- Job: steadies the top of a condenser with two fans, inside the frame of a wheeled laboratory circulator. One lug sits on each front post.
- Post: upright square tube, 50 x 50 x 1.5 in 304 stainless, corner radius 3. The lug stands out level from its inner face. Datum: that face and the post's front face.
- Strap from the condenser: 2 thick, lies on top of the lug. Its M6 bolt is 25 from the inner face and 30 behind the front face. The strap's hole is a slot that gives 2 of travel each way, away from or toward the post.
- Room: the front grille's folded edge reaches 12 behind the post's front face.
- Load: the condenser weighs about 20 kg and stands on its own foot. A 1 g knock in rolling puts about half at the top, so 50 N on each lug, level, in any direction.
- Indoor air, up to 60% humidity.
- 400 a year.

The lug only has to offer a bolt seat 25 mm from the post and resist 50 N sideways. A flat tab does that, so I cut it by laser from 3 mm sheet, outline and hole in one go; 400 a year wouldn't repay a die. In 304 it welds straight to the stainless post and needs no coating.

It is 30 mm wide. Centred on the bolt, that leaves 3 mm to the grille's folded edge and 2 mm to the start of the post's rear corner radius, so the whole edge lies on flat metal for the weld. Sideways load bends the tab in its own plane: 50 N x 25 mm over 3 x 30² / 6 is about 3 MPa at the weld.

The hole is a plain 6.6 mm, because the strap's slot already takes up the welded frame's tolerance. The tab is 38 mm long, which leaves 13 mm beyond the hole's centre, enough for an M6 flange nut to seat fully. The outer corners are rounded to 5 mm.

The model, in build123d:

```python
"""Coil lug. Its edge at x = 0 is welded to a front post's inner face; y = 0 is the bolt's line, 30 behind the post's front face."""

from build123d import *

CLEAR = {3: 3.4, 4: 4.5, 5: 5.5, 6: 6.6, 8: 9}  # clearance holes, ISO 273 medium
SCREW_INSET = 25  # from the post's inner face to the strap's bolt
TAB_L, TAB_W, TAB_T = 38, 30, 3


def holes(d, spots):
    """Through holes along z."""
    with Locations(*spots):
        Hole(d / 2)


def block(xs, ys, zs, mode=Mode.ADD):
    with Locations(tuple(sum(span) / 2 for span in (xs, ys, zs))):
        Box(*(abs(b - a) for a, b in (xs, ys, zs)), mode=mode)


def make_panel_tab():
    """Its edge at x = 0 is welded to a post."""
    with BuildPart() as tab:
        block((0, TAB_L), (-TAB_W / 2, TAB_W / 2), (0, TAB_T))
        fillet(tab.edges().filter_by(Axis.Z).group_by(Axis.X)[-1], 5)
    return tab.part


tab = make_panel_tab()
with BuildPart() as lug:
    add(tab)
    holes(CLEAR[6], [(SCREW_INSET, 0)])

result = lug.part
```
